- Joins three units of a head that turns a microplate over: a saddle that carries it, a bearing block and a motor bracket. Shaft and motor must line up.
- Datum: the face that lies on the saddle; y from the plate's centre, x from the shaft's axis, which runs along y, 35 mm from the datum face.
- Saddle: y 155 to 195; M4 threads at x ±25, y 161 and 189; 4 mm dowels at x ±25, y 175.
- Bearing block: on the other face, y 77 to 137; M4 threads at x ±22, y 87 and 127; dowels at x ±22, y 107.
- Motor bracket: against the end at y 198; M4 screws at x ±16, 4 mm from the datum face.
- The front end passes an opening whose edge is 5 mm beyond the datum face.
- Load: a 100 N hand pressing down at the plate's centre; the head hangs under the saddle.
- 150 a year, dry air.

A flat bar, 60 x 121 x 8 mm, is enough: all three units bolt to its faces and one end. It is milled from 6061 on both faces, so that bearing block and saddle sit parallel, and then anodised.

The hand's 100 N pulls the bar away from the saddle and bends it most at the front pair of saddle screws, where two 4.5 mm holes leave 51 mm of its width: 100 x 161 / 544 mm³ = 30 MPa, about a ninth of the yield.

The bearing block's screws enter from the datum face. Their heads sink 4.4 mm deep, because 4 mm heads standing proud would leave 1 mm to the opening's edge. That leaves 3.6 mm of metal under each head. The motor bracket's M4 threads run 8 mm into the end, with 2 mm of metal on either side. The bracket has no dowels, and its 4.5 mm holes let it shift 0.25 mm. Its screws are therefore tightened with the flexible coupling already on both shafts and the shaft upright, so that the motor's weight doesn't pull it aside. That brings the motor nearly into line, and the coupling takes up the rest. Four 4.02 mm holes slip over the dowels of saddle and bearing block. The head can then come off for service and go back in line.

The model, in OpenSCAD:

```openscad
// Flip bed, drawn upside down: z = 0 is the face against the saddle.

$fn = 96;

DOWEL_SLIP = 4.02;
BED_W = 60;
BED_T = 8;
SADDLE_HOLE_X = 25;
END_HOLES = 16;
BED_HOLES = [-14, 14];
TARGET_REACH = 175;
BLOCK_Y = [77, 137];
FLIP_END = 198;
BLOCK_SCREWS = [87, 127];
BLOCK_SCREW_X = 22;
M = 4;
PITCH = 0.7;
CLEAR = 4.5;
eps = 0.01;

// Bores down from z = 0.
module drill(d, depth) {
    translate([0, 0, -depth])
        cylinder(d = d, h = depth + eps);
}

// A blind thread, with its core hole three pitches deeper.
module tap(depth) {
    drill(M, depth);
    drill(M - PITCH, depth + 3 * PITCH);
}

module counterbore(depth, head) {
    drill(CLEAR, depth);
    drill(2 * M, head);
}

difference() {
    translate([-BED_W / 2, BLOCK_Y[0], 0])
        cube([BED_W, FLIP_END - BLOCK_Y[0], BED_T]);

    // Block screws, with their heads in the face at z = 0
    for (x = [-BLOCK_SCREW_X, BLOCK_SCREW_X], y = BLOCK_SCREWS)
        translate([x, y, 0])
            rotate([180, 0, 0])
                counterbore(BED_T + eps, 4.4);

    // Saddle screws
    for (x = [-SADDLE_HOLE_X, SADDLE_HOLE_X], y = BED_HOLES)
        translate([x, TARGET_REACH + y, BED_T])
            drill(CLEAR, BED_T + eps);

    // Saddle dowels
    for (x = [-SADDLE_HOLE_X, SADDLE_HOLE_X])
        translate([x, TARGET_REACH + (BED_HOLES[0] + BED_HOLES[1]) / 2, BED_T])
            drill(DOWEL_SLIP, BED_T + eps);

    // Block dowels
    for (x = [-BLOCK_SCREW_X, BLOCK_SCREW_X])
        translate([x, (BLOCK_Y[0] + BLOCK_Y[1]) / 2, BED_T])
            drill(DOWEL_SLIP, BED_T + eps);

    // End holes
    for (x = [-END_HOLES, END_HOLES])
        translate([x, FLIP_END, BED_T / 2])
            rotate([-90, 0, 0])
                tap(8);
}
```
